- A robot arm of over a tonne is lifted off its machine with a forklift. Four of these parts, one at each corner of the arm's foot, rest on its two tines.
- Datum: the machined pad at the corner, z up, and the line midway between its two screws.
- It stands on a steel foot whose top is at z 20, and which is 84 mm wide. The screws' heads need the foot free up to 25 mm from their line.
- Tines up to 120 × 50 mm must enter with play. They have to pass above z 80. From z 94 to z 190, their way is free from 49 mm inside the datum, where the arm's base stands, to 78 mm outside it, where on one side the arm's connection box stands. Above z 190 the turning arm reaches further into it.
- Room ends at z 250, below the turning arm.
- The worst corner takes 8.2 kN upward from the tine.
- It stays on the machine outdoors. 400 a year.

A closed eye can't drop or tip off a tine, and as a flat frame it needs only one laser cut. It can still slide along the tine and off its tip, so the arm must be strapped to the forklift's carriage before it is lifted. It is 15 mm S355, welded upright on the foot.

The window is 160 × 76 mm, so it leaves a 120 × 50 mm tine 40 and 26 mm of play. Its lower edge is at z 94 and its upper at z 170.

Sideways the arm itself leaves less. Were the eye centred over its stem, a 120 mm tine in the middle of the window would run 11 mm into the arm's base. So the eye stands 15 mm outward: its window reaches from 65 mm inside the datum to 95 mm outside it, and a tine in its middle passes the base by 4 mm. From the base to the window's outer edge are 49 + 95 = 144 mm, which leaves the tine 24 mm of play.

On the connection box's side only 127 mm are free, and so 7 mm of play. That is too tight for a driver. The box's designer is asked to set it 20 mm further out, which gives 24 mm there too.

The frame is flat, so one cutting serves all four corners. Two of the four are turned round before they are welded to their feet, so that each eye lies outward.

The tine lifts the bar above the window, which is 22 mm high. Taken as merely resting on its ends, it sees 4,100 N × (80 − 30) mm = 205 N m. On 15 × 22² / 6 = 1,210 mm³ that is 170 MPa, half of S355's yield, and the rigid corners lower it further.

The sides are 22 mm wide too. Below the window the frame steps in to a stem of 70 mm, which leaves 7 mm of the foot free on each side for the weld. A tine against the window's outer edge pulls 35 mm beside the stem's middle. That bends the stem with 8,200 N × 35 mm = 287 N m, which on 15 × 70² / 6 = 12,250 mm³ is 23 MPa, and the pull itself adds 8 MPa. The top is at z 192. Outer corners are rounded.

CAD program (CadQuery, mm):

```python
"""Lifting bracket. A pocket for a fork lift's tine, on each corner of the arm's foot.

Drawn flat: x runs from midway between the screws, away from the arm's base, and y is the height above the pad. Two of the four are welded on turned round. It stands 30 to 45 mm outside the screws' line."""

import cadquery as cq


def plate(points, thickness):
    """A flat plate on z = 0, through (x, y) or (x, y, corner radius)."""
    body = cq.Workplane("XY").polyline([p[:2] for p in points]).close().extrude(thickness)
    for p in points:
        if len(p) > 2:
            corner = cq.selectors.NearestToPointSelector((p[0], p[1], thickness / 2))
            body = body.edges(corner).fillet(p[2])
    return body


LIFT_FOOT = 20
LIFT_FRAME = 15
EYE_OUT = 15  # from the stem's middle to the eye's, so that a tine in the eye's middle clears the arm's base

outer = [(35, LIFT_FOOT), (35, 40, 8), (EYE_OUT + 66, 40, 18), (EYE_OUT + 66, 72, 8), (EYE_OUT + 102, 72, 12), (EYE_OUT + 102, 192, 12)]
inner = [(EYE_OUT - 102, 192, 12), (EYE_OUT - 102, 72, 12), (-66, 72, 8), (-66, 40, 18), (-35, 40, 8), (-35, LIFT_FOOT)]

eye = (
    cq.Workplane("XY")
    .center(EYE_OUT, (94 + 170) / 2)
    .rect(2 * 80, 170 - 94)
    .extrude(LIFT_FRAME)
    .edges("|Z")
    .fillet(8)
)
bracket = plate([*outer, *inner], LIFT_FRAME).cut(eye)

result = bracket
```
